- Latches two SFP modules that lie belly to belly, one on each side of a hollow separator; 300,000 a year.
- x runs back from the mouth, z from the separator's middle (mm).
- Separator: inner faces z ±2.65, outer ±2.9; 13.9 wide; front face's back at x 0.25; open behind. Each deck has an opening 5.7 wide back to x 11, and a bridge 4.0 wide and 2.0 long at x 13.4, pushed 0.3 inward.
- Each module's belly runs about 0.2 off the deck. Its latch post is 2.65 wide, 2.6 long and up to 0.75 high, with a square face at x 2.5, from which it narrows backward to a tip.
- An entering module must push the latch aside; a pusher on the module frees it from the front.
- SFP allows a tongue 5.1 wide at most.
- A latched module may be pulled with 90 N.

Both latches are arms of one U, so their forces balance in the web between them. The model shows the spring as it sits in the separator. Made to that shape, its arms would lie unloaded under the decks, so the die must form each arm 6° wider than drawn. It then presses on its deck, and on a module with an estimated 1.5 to 7 N. The strip is full-hard stainless 301, 0.28 thick, from a progressive die. Release takes an estimated 5.4 N at the lip and stresses the tongue's root to about 5.4 x 8.7 / (5.0 x 0.28² / 6) = 720 MPa, which calls for spring temper. Bends are therefore four thicknesses in radius.

Each tongue is 5.0 wide and rises at 11° to a crest about 1.05 above the deck. A lip then turns down at 61°, so an entering module rides over it. The lip ends below the deck, just behind the separator's face.

The triangular hole has its straight edge at x = 2.35, which gives the post 0.15 of play. Its 0.3 corner radii ease the stress.

Wide shoulders bear under the deck. A window over the bridge passes on the 90 N. The bends start at x 15.8, which leaves a strip 1.375 deep behind the window. It sees about 90 x 5.1 / 8 / (0.28 x 1.375² / 6) = 650 MPa, against a least yield of about 965 MPa for full-hard 301, and is to be proved by test. With the bends 0.3 further forward it would see about 1,060 MPa, some 10% above that yield, and might take a set.

The model, in CadQuery:

```python
"""Latch spring, as it sits in the separator: each arm is formed 6 degrees wider than this."""

import math

import cadquery as cq

T, R = 0.25, 0.3  # the separator's sheet and inside bend radius
BEND = R + T
SNUG = 0.05
PLAY = 0.15
PORT_W = 14.0
SEAT = 47.5
LATCH_X = SEAT - 45.0  # square face of the module's latch post
SEPARATOR_H = 5.8
DECK_Z = (SEPARATOR_H - T) / 2
DECK_W = PORT_W - 0.1
BRIDGE_X = 13.4
BRIDGE_L = 4.0
BRIDGE_W = 2.0
SPRING_T = 0.28  # 0.011 inch strip
SPRING_X, SPRING_W, SPRING_R = 15.8, DECK_W - 0.1, 4 * SPRING_T  # where its bends begin: leaves 1.375 behind the window for the pull
SPRING_Z, WEB_H = DECK_Z - (T + SPRING_T) / 2, SEPARATOR_H - 2 * (T + SPRING_T + SPRING_R)
TONGUE_X, TONGUE_W, SHOULDER_X, ROOT_R = 9.0, 5.0, 9.9, 0.8  # SFP latch tongue: 5.1 at most
TONGUE = (0.3, 11, 6.52, -72, 0.6)  # the crest stands 1.05 above the deck; the lip ends 0.2 below the deck, just behind the face
HOLE_X, HOLE_W, HOLE_L, HOLE_R = LATCH_X - PLAY, 3.45, 4.2, 0.3


def strip(runs, width, t, r):
    """A formed strip whose middle plane leaves the origin along +x; positive bends turn to +z."""
    x, z, a = runs[0], 0.0, 0.0
    middle = [(0.0, 0.0, a), (x, z, a)]
    for angle, length in zip(runs[1::2], runs[2::2]):
        bend = math.copysign(r + t / 2, angle)
        cx, cz = x - bend * math.sin(a), z + bend * math.cos(a)
        for _ in range(2):  # the middle of the arc, then its end
            a += math.radians(angle / 2)
            x, z = cx + bend * math.sin(a), cz - bend * math.cos(a)
            middle.append((x, z, a))
        x, z = x + length * math.cos(a), z + length * math.sin(a)
        middle.append((x, z, a))

    top = [(x - t / 2 * math.sin(a), z + t / 2 * math.cos(a)) for x, z, a in middle]
    bottom = [(x + t / 2 * math.sin(a), z - t / 2 * math.cos(a)) for x, z, a in reversed(middle)]
    outline = cq.Workplane("XZ").moveTo(*top[0]).lineTo(*top[1])
    for i in range(2, len(top), 3):
        outline = outline.threePointArc(top[i], top[i + 1]).lineTo(*top[i + 2])
    outline = outline.lineTo(*bottom[0]).lineTo(*bottom[1])
    for i in range(2, len(bottom), 3):
        outline = outline.threePointArc(bottom[i], bottom[i + 1]).lineTo(*bottom[i + 2])
    return outline.close().extrude(width / 2, both=True)


def arm_face():
    """The wide part of the latch spring's arm: its shoulders bear under the deck, and its window takes the bridge."""
    window = (
        cq.Workplane("XY")
        .box(BRIDGE_W + SNUG, BRIDGE_L + 2 * BEND, 4 * SPRING_T)
        .edges("|Z")
        .fillet(BEND)
        .translate((BRIDGE_X, 0, 0))
    )
    return (
        cq.Workplane("XY")
        .polyline([
            (TONGUE_X, -TONGUE_W / 2),
            (SHOULDER_X, -TONGUE_W / 2),
            (SHOULDER_X, -SPRING_W / 2),
            (SPRING_X, -SPRING_W / 2),
            (SPRING_X, SPRING_W / 2),
            (SHOULDER_X, SPRING_W / 2),
            (SHOULDER_X, TONGUE_W / 2),
            (TONGUE_X, TONGUE_W / 2),
        ])
        .close()
        .extrude(SPRING_T / 2, both=True)
        .edges("|Z")
        .filter(lambda e: abs(e.Center().x - SHOULDER_X) < 0.01)
        .fillet(ROOT_R)
        .cut(window)
    )


def latch_hole():
    """Takes the SFP latch post, 2.65 x 2.6."""
    return (
        cq.Workplane("XY")
        .polyline([(HOLE_X, -HOLE_W / 2), (HOLE_X + HOLE_L, 0), (HOLE_X, HOLE_W / 2)])
        .close()
        .extrude(SEPARATOR_H)
        .edges("|Z")
        .fillet(HOLE_R)
    )


tongue = (
    strip(TONGUE, TONGUE_W, SPRING_T, SPRING_R)
    .rotate((0, 0, 0), (0, 0, 1), 180)
    .translate((TONGUE_X, 0, 0))
)
arm = arm_face().union(tongue).translate((0, 0, SPRING_Z))

# right-angle bend between the arm and the web
bend_start = (SPRING_X, 0, WEB_H / 2)
quarter = cq.Workplane("XY", origin=bend_start).box(
    SPRING_R + SPRING_T, SPRING_W, SPRING_R + SPRING_T, centered=(False, True, False)
)
fold = (
    cq.Workplane("XZ", origin=bend_start)
    .circle(SPRING_R + SPRING_T)
    .circle(SPRING_R)
    .extrude(SPRING_W / 2, both=True)
    .intersect(quarter)
)

web = cq.Workplane("XY", origin=(SPRING_X + SPRING_R + SPRING_T / 2, 0, 0)).box(SPRING_T, SPRING_W, WEB_H)

half = arm.union(fold).cut(latch_hole())
result = web.union(half).union(half.mirror("XY"))
```
